A camera head's worm drive sits on a bracket inside a cast wall, and a fitter must be able to move the worm 0.15 mm toward or away from its wheel from outdoors, at assembly and again when the wheel has worn. The bracket pivots on a dowel, with the worm's middle 23 mm along from it and a slot 5 mm wide, 6 long and 6.5 deep at 46 mm, in line with a reamed 7 mm hole that runs 29 mm through the wall. Screws clamp the bracket afterwards; before that the teeth can push the worm off with 120 N, and 100 adjusters are needed a year.

A pin with an offset nose turns a small rotation into a fine shift. The slot is twice as far from the pivot as the worm, so an offset of 0.3 mm moves the worm by 0.15 mm either way.

The body is 6.97 mm in diameter and 29 mm long, so it fills the reamed hole and ends level with the wall's two faces. It is 0.03 mm thinner than the hole and has no shoulder or thread to hold it, so it is set in a sealant that stays soft: that keeps the pin in and the rain out, and still lets a key turn it. The nose is 4.97 mm thick and 6 mm long. It fits the slot's width closely, and the slot's extra length takes its sideways travel. Half of the 120 N reaches it, which is 60 / 19.4 = 3 MPa of shear.

The outer end has a 3 mm hexagon socket, 3.5 mm deep, for an ordinary key. The pin is turned from 303 stainless, which cuts freely and doesn't seize with rust in an outdoor hole; the nose is milled off centre afterwards.

The model, in CadQuery:

```python
"""Tilt eccentric."""

import math

import cadquery as cq

SLIP = 0.03  # off a shaft or spigot that slides in
DOWEL = 5
DOWEL_IN = 6
DRUM_X = 82
TILT_FACE = 53
ECCENTRIC_D = 7
ECCENTRIC_THROW = 0.3
ECCENTRIC_SOCKET = (3, 3.5)

ECCENTRIC_PILOT = (ECCENTRIC_SOCKET[0] + 0.1, ECCENTRIC_SOCKET[1] + 1.5)

length = DRUM_X - TILT_FACE

blank = (
    cq.Workplane("XY")
    .circle((ECCENTRIC_D - SLIP) / 2)
    .extrude(length)
    .faces(">Z")
    .chamfer(0.5)
)

dowel = (
    cq.Workplane("XY")
    .center(ECCENTRIC_THROW, 0)
    .circle((DOWEL - SLIP) / 2)
    .extrude(-DOWEL_IN)
    .faces("<Z")
    .chamfer(0.5)
)

d, depth = ECCENTRIC_PILOT
pilot = (
    cq.Workplane("XZ")
    .polyline([
        (0, length),
        (d / 2, length),
        (d / 2, length - depth),
        (0, length - depth - 0.18 * d),
    ])
    .close()
    .revolve(360, (0, 0, 0), (0, 1, 0))
)

socket = (
    cq.Workplane("XY", origin=(0, 0, length))
    .polygon(6, ECCENTRIC_SOCKET[0] / math.cos(math.pi / 6))
    .extrude(-ECCENTRIC_SOCKET[1])
)

result = blank.union(dowel).cut(pilot).cut(socket)
```
